Design the pinion that takes a servo motor's torque to the first gear of a robot's base joint. Measured from the motor's flange, the shaft is 22 mm across from a shoulder at 8 to its end at 47, with a 6 mm key and an M6 thread in its end. The mating gear has 78 teeth of module 2, lies from 27 to 47, and its axis is 102 away; the stage must reduce 3.25 to 1. The pinion turns in a 54 mm bore, in grease, at up to 3,000 rpm in both directions, with a peak of 46 N m. The centre distance may close by up to 0.12 mm. Yearly need: 300.

A ratio of 3.25 to 78 teeth gives 24 teeth, and 24 + 78 at module 2 gives the 102 mm centres. The tip is 52 mm across, which leaves 1 mm all round in the bore.

Peak torque puts 46 / 0.024 = 1,920 N on the teeth, reversing at every stop. I use 16MnCr5, hobbed and then case-hardened, for a hard flank on a tough core. Each tooth is cut 0.08 mm thin. With the same on the gear the centres may close by 0.2 mm, so the teeth need no grinding.

The toothed part runs from 26 to 48 mm, 1 mm past the gear on each side. A 36 mm hub, smaller than the tooth roots, reaches back to the shaft's shoulder and lets the hob run out. The bore is ground after hardening. The pinion ends 1 mm beyond the shaft, so that an end screw clamps it and not the shaft.

CAD program (build123d, mm):

```python
"""J1 pinion."""

import math
from collections import namedtuple
from build123d import *

Key = namedtuple("Key", "width shaft hub")  # DIN 6885: width, depth in the shaft, depth in the hub
KEYS = {14: Key(5, 3, 2.3), 16: Key(5, 3, 2.3), 19: Key(6, 3.5, 2.8), 22: Key(6, 3.5, 2.8), 35: Key(10, 5, 3.3)}


def polar(radius, angle):
    return (radius * math.cos(math.radians(angle)), radius * math.sin(math.radians(angle)))


Motor = namedtuple("Motor", "frame pilot circle screw flange shaft reach stator brake encoder plug")
MOTOR_130 = Motor(130, 110, 145, 8, 12, 22, 47, 160, 48, 36, 23)
SHAFT_SHOULDER = 8
MODULE, BACKLASH = 2, 0.08  # off each tooth, so that the centres may close by 0.2
Stage = namedtuple("Stage", "pinion gear width bore recess circle screw hub")
J1_STAGE = Stage(24, 78, 20, 62, 100, 82, 6, 36)


def spun(profile, plane=Plane.XY, blend=0.0):
    """The body of revolution of a profile (radius, height) about the plane's normal; blend rounds its outer corners."""
    with BuildPart() as body:
        with BuildSketch(Plane.XZ) as section:
            Polygon(*profile, align=None)
            if blend:
                fillet([v for v in section.vertices() if v.X > 0], blend)
        revolve(axis=Axis.Z)
    return plane.location * body.part


def stepped(outside, inside=(), edge=0.6):
    """A profile from diameters and the heights between them, with its outer corners chamfered."""
    def run(steps):
        return [(d / 2, z) for low, d, high in zip(steps[::2], steps[1::2], steps[2::2]) for z in (low, high)]
    corners = run(outside) + (run(inside)[::-1] if inside else [(0, outside[-1]), (0, outside[0])])
    profile = []
    for before, corner, after in zip(corners[-1:] + corners, corners, corners[1:] + corners[:1]):
        back, on = Vector(before) - Vector(corner), Vector(after) - Vector(corner)
        size = min(edge, back.length * 0.4, on.length * 0.4)
        profile += [tuple(Vector(corner) + way.normalized() * size)[:2] for way in (back, on)] if corner[0] and size and on.cross(back).Z > 0 else [corner]
    return profile


def tip_d(teeth):
    return MODULE * (teeth + 2)


def gear_outline(teeth, place=lambda radius, angle: polar(radius, math.degrees(angle)), count=None):
    """Involute teeth of 20 degrees, with one tooth on +x."""
    pitch = MODULE * teeth / 2
    base, root, tip = pitch * math.cos(math.radians(20)), pitch - 1.25 * MODULE, pitch + MODULE + 0.3
    involute = lambda r: math.sqrt(max(r / base, 1) ** 2 - 1) - math.acos(min(base / r, 1))
    half = lambda r: (math.pi * MODULE / 2 - BACKLASH) / (2 * pitch) + involute(pitch) - involute(r)
    radii = [root + (tip - root) * k / 6 for k in range(7)]
    edges = []
    for k in range(count or teeth):
        middle, step = 2 * math.pi * k / teeth, 2 * math.pi / teeth
        rise, fall = ([place(r, middle + side * half(r)) for r in radii] for side in (-1, 1))
        edges += [Edge.make_spline(rise), Edge.make_line(rise[-1], fall[-1]), Edge.make_spline(fall[::-1]), Edge.make_line(fall[0], place(root, middle + step - half(root)))]
    return Face(Wire(edges))


def pinion_steps(stage, motor):
    end = motor.reach + 1
    return (SHAFT_SHOULDER, stage.hub, end - stage.width - 2, tip_d(stage.pinion), end), (SHAFT_SHOULDER, motor.shaft, end)


def keyway(d, low, high, play=0.0):
    """The slot of a hub, on +x."""
    key = KEYS[d]
    return Solid.make_box(d / 2 + key.hub, key.width + play, high - low, Plane((0, -(key.width + play) / 2, low)))


stage = J1_STAGE
motor = MOTOR_130

with BuildPart() as wheel:
    add(spun(stepped(*pinion_steps(stage, motor))))
    extrude(gear_outline(stage.pinion), motor.reach + 1, dir=(0, 0, 1), mode=Mode.INTERSECT)
    add(keyway(motor.shaft, 0, motor.reach + 2), mode=Mode.SUBTRACT)

result = wheel.part
```
